- Holds a 3.5-inch drive (101.6 × 147 × 26.1 mm, 620 g) and slides with it into a server's bay.
- Datum: x = 0 and z = 0 in the middle of the bay; y = 0 at the drive's front end, rearward positive.
- Drive screws: 6-32, both sides, y 16.9 and 118.5, z −6.7, heads 1 mm high.
- Bay: 107.2 wide, 27.2 high. The drive's plug must meet a fixed socket, so sideways play should stay under 0.8 mm.
- A moulded face bears on the tray at y −3.5, held by 2.2 mm screws at x −38.5 and 47, z 0. Its air openings are x −34 to 5 and 35.5 to 44, 15 high.
- A button spring, 4 mm across, lies along x at y −6.5, z 0, and needs a fixed seat at x 33.2.
- Earthing fingers pass forward at z ±13, within x ±45.5.
- 50 N in and out. 100,000 a year.

The bay leaves 2.8 on each side of the drive, which suits thin sheet: 1 mm galvanised steel, stamped and bent to a U with its web at the front.

The sides stand 101.9 apart, 0.3 more than the drive. On each, an embossed rib 110 long rises 1.5. Over the ribs the empty tray measures 106.9, so 0.3 of play remains, and the 1 mm screw heads stay clear of the bay. But the drive's screws draw the sides in by that 0.3: with its drive the tray measures 106.6 and has 0.6 of play. Ribs 1.4 high would leave 0.8 there, where the plug needs less. The sides are 26.9 high and stop at y 135; their rear corners are cut off at 3 mm to lead the tray in.

Between x ±47 the web is only 24.6 high. At full height it would stand in the way of the earthing fingers. Two windows, 15 high, continue the air openings of the face.

From the edge of the second window a tab 4 wide is bent forward. Its left face, at x 33.2, is the seat of the button spring, which saves a separate part.

The part in CadQuery (millimetres):

```python
"""Carrier tray."""

import cadquery as cq

T = 1.0
SIDES = (-1, 1)
DRIVE = (101.6, 147, 26.1)
DRIVE_SCREW_Y = (16.9, 118.5)
DRIVE_SCREW_Z = -6.7
BAY_H = 27.2
FACE_BACK = -3.5
FACE_SCREW_X = (-38.5, 47)
BUTTON_X = (20.7, 35.5)
TRAY_INSIDE, TRAY_RIB = DRIVE[0] + 0.3, (69, 8.3, 110, 3, 1.5)  # y, z, length, width, height
COIL = (4, 0.4, 11)  # outer diameter, wire, fitted length


def around(middle, size):
    return middle - size / 2, middle + size / 2


def block(x, y, z):
    """A box between limits."""
    return cq.Workplane("XY").box(abs(x[1] - x[0]), abs(y[1] - y[0]), abs(z[1] - z[0])).translate(
        (sum(x) / 2, sum(y) / 2, sum(z) / 2)
    )


def emboss(plane, length, width, h, r=1):
    """A rib on the sheet's face; length and width are those of its flat top."""
    foot = cq.Sketch().rect(length + 2 * h, width + 2 * h).vertices().fillet(r + h)
    top = cq.Sketch().rect(length, width).vertices().fillet(r)
    return (
        cq.Workplane(plane)
        .placeSketch(foot, top.moved(cq.Location(cq.Vector(0, 0, h))))
        .loft(ruled=True)
    )


mid, y, h = TRAY_INSIDE / 2 + T / 2, FACE_BACK + T / 2, BAY_H - 0.3
tab = BUTTON_X[0] + 1.5 + COIL[2] + T / 2

inside = block(around(0, TRAY_INSIDE), (y + T / 2, 136), around(0, h + 2)).edges("|Z and <Y").fillet(T)
tray = (
    block(around(0, TRAY_INSIDE + 2 * T), (FACE_BACK, 135), around(0, h))
    .edges("|Z and <Y")
    .fillet(2 * T)
    .cut(inside)
)
tray = tray.edges("|X").edges(">Y").chamfer(3)

along, z, length, width, rise = TRAY_RIB
for s in SIDES:
    tray = tray.cut(block(around(0, 94), (y - 1, y + 1), (s * 12.3, s * h)))
    rib = emboss(cq.Plane((s * (mid + T / 2), along, z), (0, 1, 0), (s, 0, 0)), length, width, rise)
    tray = tray.union(rib).cut(rib.translate((-s * T, 0, 0)))

drive_screws = (
    cq.Workplane("YZ")
    .pushPoints([(at, DRIVE_SCREW_Z) for at in DRIVE_SCREW_Y])
    .circle(3.7 / 2)
    .extrude(mid + 2 * T, both=True)
)
window = block(around(-14, 40), around(y, 4 * T), around(0, 15)).edges("|Y").fillet(2)
tray = tray.cut(drive_screws).cut(window)
tray = tray.cut(block((tab - 2.2, 43.8), (y - 1, y + 1), (-7.5, 7.5)))

# seat of the button's spring
seat = (
    cq.Workplane("XY", origin=(0, 0, -2))
    .moveTo(tab - 4, y - T / 2)
    .lineTo(tab - 1.5 * T, y - T / 2)
    .tangentArcPoint((tab - T / 2, y - 1.5 * T), relative=False)
    .lineTo(tab - T / 2, y - 5.7)
    .lineTo(tab + T / 2, y - 5.7)
    .lineTo(tab + T / 2, y - 1.5 * T)
    .tangentArcPoint((tab - 1.5 * T, y + T / 2), relative=False)
    .lineTo(tab - 4, y + T / 2)
    .close()
    .extrude(4)
)
face_screws = (
    cq.Workplane("XZ", origin=(0, y, 0))
    .pushPoints([(x, 0) for x in FACE_SCREW_X])
    .circle(2.4 / 2)
    .extrude(2 * T, both=True)
)
tray = tray.union(seat).cut(face_screws)

result = tray
```
